Two fingers press this part down to free a drawer's latch, then pull the drawer out by it. It slides in an opening 44 mm wide and 37 mm high, with 1 mm corner radii, through a front 3.3 mm thick. It rests against the opening's top edge, moves down 5.5 mm to the bottom edge, and must keep the opening covered throughout. From behind, a separate latch bolt slips over it: a socket 44 × 32 mm whose closed back stands 15 mm behind the pull's seat on the front. Two 2.9 mm tapping screws come through that back, 18.5 mm either side of centre and 28.25 mm below the pull's upper stop face. It may stand 15 mm proud of the front, and a lock's rim begins 41 mm to the right of centre. The spring resists with up to 12 N, and a leaning rack loads the latch with 43 N. Indoors; 3,000 a year.

The shape is a tube with a rim, which suits moulding in ABS. The finger pocket, 39.5 × 22.5 mm, runs right through, because the bolt's back closes it. The two mould halves meet inside it, at the crest of a ridge across its lower wall. The ridge stands 1.5 mm up for the fingers to pull on, and needs no sliding core.

Round the pocket, a collar runs in the opening, with walls 2 mm thick at the bezel, which the draft thins to 1.5 mm at the back. It is 43.5 mm wide, for 0.25 mm of play a side, and 31.5 mm high, which leaves the 5.5 mm stroke. Two lugs at its lower corners have 2.4 mm pilot holes for the screws.

The bezel is 51 × 47.5 mm and 3 mm thick. It sits 4.5 mm low on the pocket, since the uncovered part of the opening is below the collar at rest. Pressed fully down, it still laps the top edge by 0.5 mm. Faces along the mould's opening have 1° of draft, the pilot holes about 0.6°.

CAD program (FreeCAD, mm):

```python
"""Latch pull: x across, y up from the pocket's middle, z into the drawer from the back of the bezel.
The upper stop face is at y = COLLAR_TOP."""

import math

import FreeCAD as App
import Part
from FreeCAD import Vector

BEZEL_W, BEZEL_H, BEZEL_T, BEZEL_R, BEZEL_DROP = 51, 47.5, 3, 6, 4.5
POCKET_W, POCKET_H, POCKET_D = 39.5, 22.5, 15
RIDGE_R, RIDGE_Z = 1.5, 3
WALL = 2
DRAFT = 1
BLEND = 0.5
COLLAR_W, COLLAR_TOP = POCKET_W + 2 * WALL, POCKET_H / 2 + WALL
LUG_D = 6.5
LUG_Y = -15
PILOT_D = 2.4
LUG_XS = (LUG_D / 2 - COLLAR_W / 2, COLLAR_W / 2 - LUG_D / 2)
COLLAR_BOTTOM = LUG_Y - LUG_D / 2


def rounded_wire(points, radius, inset, z):
    """A counter-clockwise, square-cornered outline, moved inwards by inset, with rounded corners."""
    up = Vector(0, 0, 1)
    corners = [Vector(x, y, 0) for x, y in points]
    arcs = []
    for i, corner in enumerate(corners):
        before = (corner - corners[i - 1]).normalize()
        after = (corners[(i + 1) % len(corners)] - corner).normalize()
        # outer corners get tighter as the outline shrinks, inner ones wider
        r = radius - inset * before.cross(after).z
        tip = corner + up.cross(before + after) * inset + up * z
        middle = tip + (after - before) * (r * (1 - math.sqrt(0.5)))
        arcs.append(Part.Arc(tip - before * r, middle, tip + after * r))
    edges = []
    for i, arc in enumerate(arcs):
        edges.append(Part.LineSegment(arcs[i - 1].EndPoint, arc.StartPoint).toShape())
        edges.append(arc.toShape())
    return Part.Wire(edges)


def drafted(points, radius, depth, draft):
    """A rounded outline extruded from z = 0 to depth, narrowing by the draft angle."""
    inset = abs(depth) * math.tan(math.radians(draft))
    start = rounded_wire(points, radius, 0, 0)
    end = rounded_wire(points, radius, inset, depth)
    return Part.makeLoft([start, end], True, True)


def rounded_rect(width, height, radius, depth, draft):
    """A centred rectangle with rounded corners, extruded with draft."""
    x, y = width / 2, height / 2
    return drafted([(-x, -y), (x, -y), (x, y), (-x, y)], radius, depth, draft)


def edges_in(shape, box):
    """The edges that have their centre in the box."""
    return [e for e in shape.Edges if box.isInside(e.CenterOfMass)]


# bezel
pull = rounded_rect(BEZEL_W, BEZEL_H, BEZEL_R, -BEZEL_T, DRAFT)
pull = pull.translated(Vector(0, -BEZEL_DROP, 0))
pull = pull.makeFillet(WALL, [e for e in pull.Edges if e.CenterOfMass.z < -BEZEL_T + 0.01])

# runs in the cut-out, with two screw lugs below
collar = drafted(
    [
        (-COLLAR_W / 2, COLLAR_BOTTOM),
        (LUG_D - COLLAR_W / 2, COLLAR_BOTTOM),
        (LUG_D - COLLAR_W / 2, -COLLAR_TOP),
        (COLLAR_W / 2 - LUG_D, -COLLAR_TOP),
        (COLLAR_W / 2 - LUG_D, COLLAR_BOTTOM),
        (COLLAR_W / 2, COLLAR_BOTTOM),
        (COLLAR_W / 2, COLLAR_TOP),
        (-COLLAR_W / 2, COLLAR_TOP),
    ],
    WALL,
    POCKET_D,
    DRAFT,
)
pull = pull.fuse(collar)
pull = pull.makeFillet(BLEND, [e for e in pull.Edges if e.CenterOfMass.z > POCKET_D - 0.01])

# root of the collar on the bezel
collar_root = App.BoundBox(
    -COLLAR_W / 2 - 0.1, COLLAR_BOTTOM - 0.1, -0.1,
    COLLAR_W / 2 + 0.1, COLLAR_TOP + 0.1, 0.1,
)
pull = pull.makeFillet(BLEND, edges_in(pull, collar_root))

# finger pocket
pocket = rounded_rect(POCKET_W, POCKET_H, 0.6, POCKET_D, -DRAFT).fuse(
    rounded_rect(POCKET_W, POCKET_H, 0.6, -POCKET_D, -DRAFT)
)
pull = pull.cut(pocket.translated(Vector(0, 0, RIDGE_Z)))

# the fingers pull on this ridge
ridge_start = Vector(-(POCKET_W + WALL) / 2, -POCKET_H / 2, RIDGE_Z)
ridge = Part.makeCylinder(RIDGE_R, POCKET_W + WALL, ridge_start, Vector(1, 0, 0))
# turned so that its seam lies inside the wall
ridge = ridge.rotated(ridge_start, Vector(1, 0, 0), 90)
pull = pull.fuse(ridge)

# edges where the ridge meets the pocket walls
ridge_root = App.BoundBox(
    -POCKET_W / 2 - 0.25, -POCKET_H / 2 - 0.25, RIDGE_Z - RIDGE_R - 0.5,
    POCKET_W / 2 + 0.25, -POCKET_H / 2 + RIDGE_R - 0.05, RIDGE_Z + RIDGE_R + 0.5,
)
pull = pull.makeFillet(BLEND, edges_in(pull, ridge_root))

for x in LUG_XS:
    pilot = Part.makeCone(PILOT_D / 2 - 0.15, PILOT_D / 2, POCKET_D, Vector(x, LUG_Y, 0))
    pull = pull.cut(pilot)

result = pull
Part.show(result)
```
